This link joins a crank at a robot's shoulder to a lever at its elbow, and so moves the forearm.

Datum: the lower pin's centre, z toward the upper pin, y along the pins.

- Pin centres: 1200 mm apart, parallel.
- Both ends sit in forks 100 mm wide inside.
- Each end turns on two 30212 taper roller bearings (60 × 110 × 23.75), backs toward each other, with an 80 × 110 × 10 lip seal outside each. The pins' shoulders, with a 1 mm shim, stand 34.75 mm from the middle plane.
- Load: up to 76 kN pull between the pins, changing with every move.
- At one end of the swing the crank comes within about 90 mm of the lower centre, and at z = 180 it reaches x = −41. At the other end the crank's tail comes to about x = 104 at z = 400.
- Grease inside, wash-down outside.
- 200 a year.

With the crank reaching x = −41, a straight bar 87 mm wide would touch it. So the rod bows toward +x: at mid-length it lies between x = 13 and x = 100, and at z = 180 its edge is at −22. On the other side its edge is at x = 96 at z = 400, only 8 mm clear of the crank's tail, so it can't bow further or grow wider there.

The bow costs strength. There the pull acts 56 mm off the section's middle, and 76 kN × 56 mm bends an 87 × 60 mm section to 56 N/mm². With 15 from the straight pull that is about 71, moderate for ductile iron. Sand casting gives the curve and the thick eyes in one piece.

Each eye is 156 mm across and 90 mm wide, 5 mm clear of the fork on either side. A 20 mm wide inner rib, cored to 98 mm, stops both bearing cups 10 mm from the middle. A 30212 cup is about 92 mm wide inside at its back, so a rib cored to 90 mm would hide it and a worn cup couldn't be taken out. At 98 mm, 3 mm of the back stands free all round for a puller's jaws or a drift, and the rib still holds the outer 6 mm. The cup seats are 0.08 mm tight and are bored from each side. Five bosses on one face have M8 threads.

The part in CadQuery (millimetres):

```python
"""Rod."""

import math
import cadquery as cq

ARM = 1200  # shoulder to elbow
LEAD = 1
CUP_TIGHT = 0.08
ROD_EYE_D, ROD_EYE_Y, ROD_THICK = 156, 45, 60
ROD_SIDE = [(-60, 20), (-32, 110, 300), (38, 600, 2500), (-32, 1090, 300), (-60, 1180), (72, 1180), (92, 1050, 300), (100, 600, 2500), (92, 150, 300), (72, 20)]
ROD_BOSSES, ROD_BOSS = [(52, 1035), (56, 975), (62, 845), (66, 785), (69, 650)], 28
BEARING_OD, BEARING_FLOOR = 110, 10  # 30212
TAP_SIZE, TAP_PITCH, TAP_DEPTH = 8, 1.25, 14


def corner_arc(before, here, after):
    """The start, middle and end of the arc that rounds a corner (u, v, radius)."""
    p, r = cq.Vector(*here[:2]), here[2]
    a = (cq.Vector(*before[:2]) - p).normalized()
    b = (cq.Vector(*after[:2]) - p).normalized()
    half = a.getAngle(b) / 2
    run = r / math.tan(half)
    middle = p + (a + b).normalized() * (r / math.sin(half) - r)
    return [(q.x, q.y) for q in (p + a * run, middle, p + b * run)]


def outline(plane, corners):
    """A closed wire through rounded corners; the first corner is sharp."""
    wire = plane.moveTo(*corners[0])
    for before, here, after in zip(corners, corners[1:], [*corners[2:], corners[0]]):
        if len(here) < 3:
            wire = wire.lineTo(*here)
        else:
            start, middle, end = corner_arc(before, here, after)
            wire = wire.lineTo(*start).threePointArc(middle, end)
    return wire.close()


rod = (
    outline(cq.Workplane("XZ", origin=(0, ROD_THICK / 2, 0)), ROD_SIDE)
    .extrude(ROD_THICK)
    .faces("<Y or >Y")
    .edges()
    .fillet(9)
)

eyes = (
    cq.Workplane("XZ", origin=(0, ROD_EYE_Y, 0))
    .pushPoints([(0, 0), (0, ARM)])
    .circle(ROD_EYE_D / 2)
    .extrude(2 * ROD_EYE_Y)
)

boss_y = ROD_THICK / 2 + 6
bosses = (
    cq.Workplane("XZ")
    .pushPoints(ROD_BOSSES)
    .circle(ROD_BOSS / 2)
    .extrude(boss_y)
    .faces("<Y")
    .edges()
    .fillet(2)
)

result = rod.union(eyes).union(bosses)

# In an eye: the seats of two taper roller bearings and their seals
seat = (BEARING_OD - CUP_TIGHT) / 2
inner = (BEARING_OD - 12) / 2  # wider than the cups' backs, 92 inside, so a worn cup can be driven out
bore = (
    cq.Workplane("XY")
    .polyline([
        (0, -ROD_EYE_Y),
        (seat + LEAD, -ROD_EYE_Y),
        (seat, -ROD_EYE_Y + LEAD),
        (seat, -BEARING_FLOOR),
        (inner, -BEARING_FLOOR),
        (inner, BEARING_FLOOR),
        (seat, BEARING_FLOOR),
        (seat, ROD_EYE_Y - LEAD),
        (seat + LEAD, ROD_EYE_Y),
        (0, ROD_EYE_Y),
    ])
    .close()
    .revolve(360, (0, 0), (0, 1))
)
for z in (0, ARM):
    result = result.cut(bore.translate((0, 0, z)))

# the tap drill runs on for three pitches
r = TAP_SIZE / 2
core, deeper = r - TAP_PITCH / 2, TAP_DEPTH + 3 * TAP_PITCH
tapped = (
    cq.Workplane("XY")
    .polyline([
        (0, -boss_y),
        (r, -boss_y),
        (r, -boss_y + TAP_DEPTH),
        (core, -boss_y + TAP_DEPTH),
        (core, -boss_y + deeper),
        (0, -boss_y + deeper + 0.6 * core),
    ])
    .close()
    .revolve(360, (0, 0), (0, 1))
)
for x, z in ROD_BOSSES:
    result = result.cut(tapped.translate((x, 0, z)))
```
